A toy robot's speaker plays out through a perforated side panel, and grit must stay out of the wheel and speaker behind it. This piece covers the holes from inside.

Datum: panel centreline x = 0, y up from the shell's seam.
- The panel's recess is flat-bottomed, 23.1 mm wide at y = 0 and runs from y = −8.85 to 25.55. Its lower corners have a radius of 6.35; above y = 14 it closes in a round arch.
- The 36 holes are 2.5 mm across at the back, 4.1 mm apart, in rows of 3, six times 5, and 3. The row centres run from y = −6 to 22.7.
- It must pass sound, look dark through the holes and serve both sides of the robot.
- No load beyond dust and air movement.
- 60,000 a year.

Sound has to pass and grit must not, so this is black speaker cloth, 0.3 mm thick. A flat blank from a steel-rule die is the cheapest form, and it is glued to the panel around the holes.

The outline follows the recess with about 0.5 mm to spare at the sides and 0.25 mm at the foot, so that it drops in by hand without folding. It is 22 mm wide at the bottom, 21.4 mm at the top and 33.6 mm high. The lower corners have a radius of 6 mm. The upper ones have 10.4 mm, which turns the top into nearly a half circle under the arch.

Left and right halves are the same, so one die serves both panels and the cloth can go in either face up.

The tight place is the top row: the cloth reaches only about 0.2 mm past the edge of its outer holes. It must therefore be pushed up into the arch before the glue grips.

CAD program (CadQuery, mm):

```python
"""Grille cloth. Black cloth behind the holes: it passes sound and keeps grit out."""

import cadquery as cq

CLOTH = 0.3
CLOTH_CORNERS = [(11, -8.6, 6), (10.7, 25, 10.4), (-10.7, 25, 10.4), (-11, -8.6, 6)]  # x, y, radius

cloth = (
    cq.Workplane("XY")
    .polyline([corner[:2] for corner in CLOTH_CORNERS])
    .close()
    .extrude(CLOTH)
    .edges("|Z").edges("<Y").fillet(CLOTH_CORNERS[0][2])
    .edges("|Z").edges(">Y").fillet(CLOTH_CORNERS[1][2])
)

result = cloth
```
